Design one side wall of a palletizing arm's turning frame. y runs rearward from the turning axis, z up from the floor.

It stands on the chassis at z 1017, from y -355 to -110 and from 318 to 505. Its inner face carries:
- an upright rail 34 wide and 760 long, centred at y 383, z 1547, with ten M8 at 80 pitch; each guide block, 80 mm long, pushes it fore or aft with 12 kN;
- a level beam, y -355 to 145, z 1339 to 1384; a tail plate, y 76 to 101, butts against the beam's inner side, and its two M8 (z 1347 and 1371) and 8 mm dowel (z 1359) go in from outside through wall and beam;
- a cross plate, y -320 to -295, up to z 1338;
- stop brackets at y 455, z 1152 and 1942, 23 kN each.

A rear plate closes y 505. M16 lifting eyes stand at y -390, z 1440 and y 295, z 1998. A motor 180 square passes through the wall at y 197, up to z 1328; its 90 mm encoder reaches 1375. It shifts 8 rearward and 3 forward. 200 a year.

Everything bolts to one flat wall, so I cut it by laser from 25 mm S235 and mill only where something seats. The thickness comes from the edges: chassis screws and lifting eyes are tapped into them, and an M16 leaves 4.5 mm on each side.

The rail lies in a slot 3 mm deep and 34.08 wide. Its shoulder, not the M8 screws, takes the 12 kN: over a block's 80 mm of steel that is 12,000 / (80 x 3) = 50 N/mm². Cross plate and beam share one milled pad, 1 mm deep. Dowels fix the feet, beam, cross plate and stops.

The opening between the two feet ends at z 1336, 8 mm above the motor's body. A notch from y 142 to 260 rises to 1390 round the encoder and leaves it room to shift. Two windows save weight. A short nose at the front carries the lifting eye.

CAD program (FreeCAD, mm):

```python
"""Near cheek: the side wall, drawn lying flat. X is the brief's y and Y its z; the outer face lies at Z 0, the inner at Z 25."""

import math
import FreeCAD as App
import Part
from FreeCAD import Vector

X, Y, Z = Vector(1, 0, 0), Vector(0, 1, 0), Vector(0, 0, 1)
BOTH = (-1, 1)
H7 = 0.01  # a reamed hole over its dowel or bush

METRIC = {8: (1.25, 9), 10: (1.5, 11), 12: (1.75, 13.5), 16: (2, 17.5)}  # pitch, clearance hole
FOOT = Vector(0, -42, 1557)  # main link's pin, on the reach slide
HEEL = Vector(0, 226, 1485)  # rear link's pin, on the lift slide
REACH, LIFT = (-101, 155), (-203, 267)  # slides' travel from this pose to their buffers; the work stays 3 and 5 inside, which is 1500 and 2300 at the wrist
CLAMP_HOLE_D = 6.6
CHASSIS_T = 25
CHASSIS_TOP = 1018
BUFFER = (40, 30, 8, 16)  # diameter, height, stud, its length; 1.9 kN a mm, so that a pair stalls the reach drive within 7
CHEEK_T = 25
FRAME_FRONT = -355
FRAME_REAR = 505
FRAME_TOP = 1998
CHEEK_MID = CHEEK_T / 2
FRAME_SEAT = 1
CHEEK_FOOT = CHASSIS_TOP - FRAME_SEAT
CHEEK_OPENING = (-110, 318, 1336)
NOSE = (-412, 1440, 1400, 1350)  # carries a lifting eye: tip, top, underside at the tip and at the root
MOTOR_NOTCH = (142, 260, 1390)  # in the near cheek, over the lift motor's encoder
CHEEK_OUTLINE = [(FRAME_FRONT, CHEEK_FOOT), (CHEEK_OPENING[0], CHEEK_FOOT), CHEEK_OPENING[::2], CHEEK_OPENING[1:], (CHEEK_OPENING[1], CHEEK_FOOT), (FRAME_REAR, CHEEK_FOOT), (FRAME_REAR, 1935), (465, FRAME_TOP),
                 (215, FRAME_TOP), (FRAME_FRONT, 1495), (FRAME_FRONT, NOSE[1]), NOSE[:2], (NOSE[0], NOSE[2]), (FRAME_FRONT, NOSE[3])]
CHEEK_PAD = [(-430, 1000), (-293, 1000), (-293, 1325), (153, 1325), (153, 1389), (-430, 1389)]  # for the front plate and the rail beam
CHEEK_WINDOWS = [[(-290, 1472), (160, 1472), (175, 1440), (318, 1440), (318, 1935), (235, 1935)], [(-275, 1075), (-165, 1075), (-165, 1290), (-275, 1290)]]
CHEEK_CLAMP_HOLES, WINDOW_R, RAIL_SEAT, SEAT_R = [(420, 1070), (430, 1750), (330, 1965), (-135, 1070), (-60, 1430)], 20, 3, 7

# Screws and dowels: diameter, length, seats of the heads, the way the heads look
CHEEK_SCREWS = (12, 40, [Vector(y, CHASSIS_TOP - CHASSIS_T + 13, CHEEK_MID) for y in (-335, -235, -130, 340, 425, 485)], Y * -1)
CHEEK_DOWELS = (10, 36, [Vector(y, CHASSIS_TOP + 18, CHEEK_MID) for y in (-285, 455)], Y)
EYE = (16, 27, 35, 12, 63, 35, 62)  # DIN 580: thread, its length, collar, its height, ring outside, inside, height
RAIL, RAIL_PITCH, RAIL_SINK = (34, 29, 25), 80, (14, 12)  # size 35: width, height, waist
BLOCK = (100, 48, 80, 112.4, 68, 18, 7.5)
CARRIAGE_T, FOOT_HEIGHT = 30, 100
CARRIAGE_Z = FOOT.z - FOOT_HEIGHT - CARRIAGE_T
REACH_RAIL_Y = -105
REACH_RAIL_Z = CARRIAGE_Z - BLOCK[1]
LIFT_RAIL_Y, LIFT_RAIL_L, LIFT_RAIL_Z = HEEL.y + 157, 760, 1547


def rail_holes(length):
    count = (length - 18) // RAIL_PITCH + 1
    return [(k - (count - 1) / 2) * RAIL_PITCH for k in range(count)]


LIFT_RAIL_SCREWS = (8, 30, [Vector(LIFT_RAIL_Y, LIFT_RAIL_Z + z, CHEEK_T - RAIL_SEAT + RAIL[1] - RAIL_SINK[1]) for z in rail_holes(LIFT_RAIL_L)], Z)
BEAM_H = 40
BEAM_Z = REACH_RAIL_Z - BEAM_H
BEAM_SCREWS = (12, 45, [Vector(REACH_RAIL_Y + y, BEAM_Z + BEAM_H / 2, 0) for y in (-228, -120, 0, 120, 228)], Z * -1)
BEAM_DOWELS = (12, 45, [Vector(REACH_RAIL_Y + y, BEAM_Z + BEAM_H / 2, 0) for y in (-170, 170)], Z * -1)
FRONT_PLATE_Y = -320
FRONT_PLATE_T = 25
FRONT_PLATE_SCREWS = (12, 50, [Vector(FRONT_PLATE_Y + FRONT_PLATE_T / 2, z, 0) for z in (1100, 1175, 1250)], Z * -1)
FRONT_PLATE_DOWELS = (10, 45, [Vector(FRONT_PLATE_Y + FRONT_PLATE_T / 2, z, 0) for z in (1137, 1315)], Z * -1)
BRACKET_Y = (-68, -13)
TAIL_PLATE_Y = FOOT.y - REACH[0] + BRACKET_Y[1] + BUFFER[1]
TAIL_PLATE_T = 25
TAIL_PLATE_SCREWS = (8, 120, [Vector(TAIL_PLATE_Y + TAIL_PLATE_T / 2, BEAM_Z + z, 0) for z in (8, 32)], Z * -1)
TAIL_PLATE_DOWEL_D = 8
TAIL_PLATE_DOWEL_AT = (TAIL_PLATE_Y + TAIL_PLATE_T / 2, BEAM_Z + BEAM_H / 2)
PAD_Z = (-100, 160)
GUIDE_PLAY = 0.08  # rails and blocks lie in slots, whose shoulders take the arm's moment
STOP_BLOCK = (85, 40, 35)
STOP_Y = 455
STOP_AT = [(HEEL.z + travel + pad + way * BUFFER[1], way) for travel, pad, way in zip(LIFT, PAD_Z, BOTH)]
STOP_SCREWS = (12, 45, [Vector(STOP_Y, z - way * (along - STOP_BLOCK[2]), 0) for z, way in STOP_AT for along in (15, 75)], Z * -1)
STOP_DOWELS = (16, 45, [Vector(STOP_Y, z - way * (45 - STOP_BLOCK[2]), 0) for z, way in STOP_AT], Z * -1)
REAR_PLATE_T = 10
REAR_PLATE_SCREWS = (10, 30, [Vector(FRAME_REAR + REAR_PLATE_T, z, CHEEK_MID) for z in (1090, 1240, 1390, 1540)], X)
SHEET = 2
HOUSING_TOP = FRAME_TOP + SHEET
EYE_HOLES = (EYE[0], EYE[1], [Vector(295, HOUSING_TOP, CHEEK_MID), Vector(-390, NOSE[1], CHEEK_MID)], Y)


def clearance_holes(group):
    """Through holes for these screws."""
    d, length, seats, way = group
    return [Part.makeCylinder(METRIC[d][1] / 2, length, p, way * -1) for p in seats]


def tapped_holes(group, beyond=None):
    """Threads for these screws, four pitches or so much beyond their tips."""
    d, length, seats, way = group
    depth = length + (4 * METRIC[d][0] if beyond is None else beyond)
    return [Part.makeCylinder(d / 2, depth, p, way * -1) for p in seats]


def dowel_holes(group, beyond=2):
    d, length, seats, way = group
    return [Part.makeCylinder((d + H7) / 2, length + 2 * beyond, p + way * beyond, way * -1) for p in seats]


def through_holes(points, d):
    return [Part.makeCylinder(d / 2, CHEEK_T + 20, Vector(x, y, -10)) for x, y in points]


def outline(points, radius, keep=()):
    """A polygon with its corners rounded, but for those numbered in keep."""
    points = [Vector(x, y, 0) for x, y in points]
    corners = []
    for k, p in enumerate(points):
        if k in keep:
            corners.append((p, None, p))
            continue
        u = (points[k - 1] - p).normalize()
        v = (points[(k + 1) % len(points)] - p).normalize()
        half = u.getAngle(v) / 2
        reach = radius / math.tan(half)
        middle = p + (u + v).normalize() * (radius / math.sin(half) - radius)
        corners.append((p + u * reach, middle, p + v * reach))
    edges = []
    for k, (start, middle, end) in enumerate(corners):
        if middle is not None:
            edges.append(Part.Arc(start, middle, end).toShape())
        edges.append(Part.LineSegment(end, corners[(k + 1) % len(corners)][0]).toShape())
    return Part.Face(Part.Wire(edges))


def pocket(face, depth):
    """Sunk so deep into the inner face."""
    return face.translated(Vector(0, 0, CHEEK_T - depth)).extrude(Z * (2 * depth))


def lift_rail_seat():
    """y from, to and z from, to."""
    return LIFT_RAIL_Y - (RAIL[0] + GUIDE_PLAY) / 2, LIFT_RAIL_Y + (RAIL[0] + GUIDE_PLAY) / 2, LIFT_RAIL_Z - LIFT_RAIL_L / 2 - 8, LIFT_RAIL_Z + LIFT_RAIL_L / 2 + 8


y0, y1, z0, z1 = lift_rail_seat()
cheek = outline(CHEEK_OUTLINE, WINDOW_R, keep=(0, 1, 2, 3, 4, 5, 10, 11, 12, 13)).extrude(Z * CHEEK_T)
for window in CHEEK_WINDOWS:
    cheek = cheek.cut(outline(window, WINDOW_R).extrude(Z * CHEEK_T))
cheek = cheek.cut(pocket(outline([(y0, z0), (y1, z0), (y1, z1), (y0, z1)], SEAT_R), RAIL_SEAT))
cheek = cheek.cut(pocket(outline(CHEEK_PAD, SEAT_R, keep=(2,)), FRAME_SEAT))
front, rear, top = MOTOR_NOTCH
cheek = cheek.cut(outline([(front, CHEEK_FOOT), (rear, CHEEK_FOOT), (rear, top), (front, top)], WINDOW_R).extrude(Z * CHEEK_T))

holes = []
for group in (BEAM_SCREWS, FRONT_PLATE_SCREWS, TAIL_PLATE_SCREWS, STOP_SCREWS):
    holes += clearance_holes(group)
holes += tapped_holes(LIFT_RAIL_SCREWS, 20)
for group in (CHEEK_SCREWS, REAR_PLATE_SCREWS, EYE_HOLES):
    holes += tapped_holes(group)
for group in (CHEEK_DOWELS, BEAM_DOWELS, STOP_DOWELS, FRONT_PLATE_DOWELS):
    holes += dowel_holes(group)
holes += through_holes([TAIL_PLATE_DOWEL_AT], METRIC[TAIL_PLATE_DOWEL_D][1])
holes += through_holes(CHEEK_CLAMP_HOLES, CLAMP_HOLE_D)

result = cheek.cut(holes).removeSplitter()
Part.show(result)
```
